- Joins a 32 mm piston to the fork that drives a gripper's jaws. Datum: its lower end, z up.
- Piston: 8 mm hole, 6.2 mm long from z 0, its lowest 2 mm widened to 10.4 mm for an O-ring 8 × 1.5 that seals on the rod; then a recess 22 mm across and 1.6 deep. A rubber ring with a 16 mm hole lies in it.
- Below: washer 2 mm thick and a screw M5 × 10, tightened to 4 N m.
- Above: the fork's foot at z 33.4, with an 8 H7 socket 2.6 deep, a 2 mm web, and a screw M4 × 10, tightened to 2.5 N m.
- Between them the rod slides 14.9 mm through an 8.02 mm plastic bush and a nitrile lip seal for 8 mm rods, which is fitted over the upper end.
- Force: 643 N push, 603 N pull; side loads are taken by the fork's own guide.
- Plant air with some moisture, 5 to 60 °C; 3,000 a year.

Moist air and a lip seal call for a smooth surface that does not rust. The loads are small, so free-cutting 303 stainless will do, turned from cold-drawn bar and ground on the seal's track. The rod is 7.96 mm across and 36 mm long. Its upper end bears on a ring from 4.6 to 7.16 mm, about 24 mm², so 643 N is 27 MPa. The M4 screw clamps the same ring with about 2.5 / (0.2 × 0.004) = 3,100 N, another 130 MPa. Together that is about 160 MPa, still below the 190 MPa at which the softest 303 yields. The lower end bears more: the M5 screw presses the washer on a ring from 5.6 to 7.36 mm, about 18 mm², with about 4 / (0.2 × 0.005) = 4,000 N, which is about 220 MPa. The softest 303 would yield there, so the bar must be cold-drawn, with a yield strength of at least 350 MPa.

A collar, 13 mm across and 1.5 thick, is turned on at z 6.2 and pushes on the piston. It ends 0.1 mm below the piston's top face and clears the rubber ring. The 6.2 mm spigot is as long as the piston's hole, so the washer meets steel as well as plastic and the screw stays tight if the plastic creeps.

Both ends are tapped 9.5 mm deep, room for the 8 mm of each screw that enters. The upper end tapers by 0.4 mm a side over 1.1 mm, to pass the seal without cutting its lip.

The model, in build123d:

```python
"""Piston rod."""

import math
from build123d import *

EDGE_BREAK = 0.3
FOOT_H = 2
LAND = 1.5
SEAL_GROOVE_W = 3.2
SEAL_GROOVE_Z = FOOT_H + LAND
MAGNET_H = 3
MAGNET_GROOVE_W = MAGNET_H + 0.1
MAGNET_GROOVE_Z = SEAL_GROOVE_Z + SEAL_GROOVE_W + LAND
PISTON_H = MAGNET_GROOVE_Z + MAGNET_GROOVE_W + LAND
TOP_RECESS = 1.6
SCREW_RECESS = 5
ROD_HOLE = 8
ROD_D = ROD_HOLE - 0.04
ROD_L = 36
ROD_LEAD = (0.4, 1.1)  # across and along: leads the rod through its seal
SPIGOT_L = PISTON_H - SCREW_RECESS - TOP_RECESS
COLLAR_D, COLLAR_T = 13, 1.5
PISTON_SCREW_D, PISTON_SCREW_DRILL = 5, 4.2  # ISO 7380 M5
GUIDE_SCREW_D, GUIDE_SCREW_DRILL = 4, 3.3  # ISO 7380 M4
ROD_THREAD = 9.5
ROD_DRILLED = 11


def slope(degrees):
    return math.tan(math.radians(degrees))


def turned(*points):
    """A solid of revolution about z, from its corners (radius, z)."""
    with BuildPart(mode=Mode.PRIVATE) as piece:
        with BuildSketch(Plane.XZ):
            with BuildLine():
                Polyline(*points, close=True)
            make_face()
        revolve(axis=Axis.Z)
    return piece.part


def drill_point(d):
    """Length of a 140 degree point."""
    return d / 2 * slope(20)


def blind_hole(d, length, core, drilled):
    """Drilled, then tapped or reamed to d over length, its mouth broken; from z = 0 down."""
    return turned((0, 0), (d / 2 + EDGE_BREAK, 0), (d / 2, -EDGE_BREAK), (d / 2, -length), (core / 2, -length), (core / 2, -drilled), (0, -drilled - drill_point(core)))


rod, collar = ROD_D / 2, COLLAR_D / 2
lower = blind_hole(PISTON_SCREW_D, ROD_THREAD, PISTON_SCREW_DRILL, ROD_DRILLED)
upper = blind_hole(GUIDE_SCREW_D, ROD_THREAD, GUIDE_SCREW_DRILL, ROD_DRILLED)
with BuildPart() as piston_rod:
    with BuildSketch(Plane.XZ):
        with BuildLine():
            Polyline((0, 0), (rod - EDGE_BREAK, 0), (rod, EDGE_BREAK), (rod, SPIGOT_L), (collar, SPIGOT_L), (collar, SPIGOT_L + COLLAR_T),
                     (rod, SPIGOT_L + COLLAR_T), (rod, ROD_L - ROD_LEAD[1]), (rod - ROD_LEAD[0], ROD_L), (0, ROD_L), close=True)
        make_face()
    revolve(axis=Axis.Z)
    add(lower, rotation=(180, 0, 0), mode=Mode.SUBTRACT)
    with Locations((0, 0, ROD_L)):
        add(upper, mode=Mode.SUBTRACT)

result = piston_rod.part
```
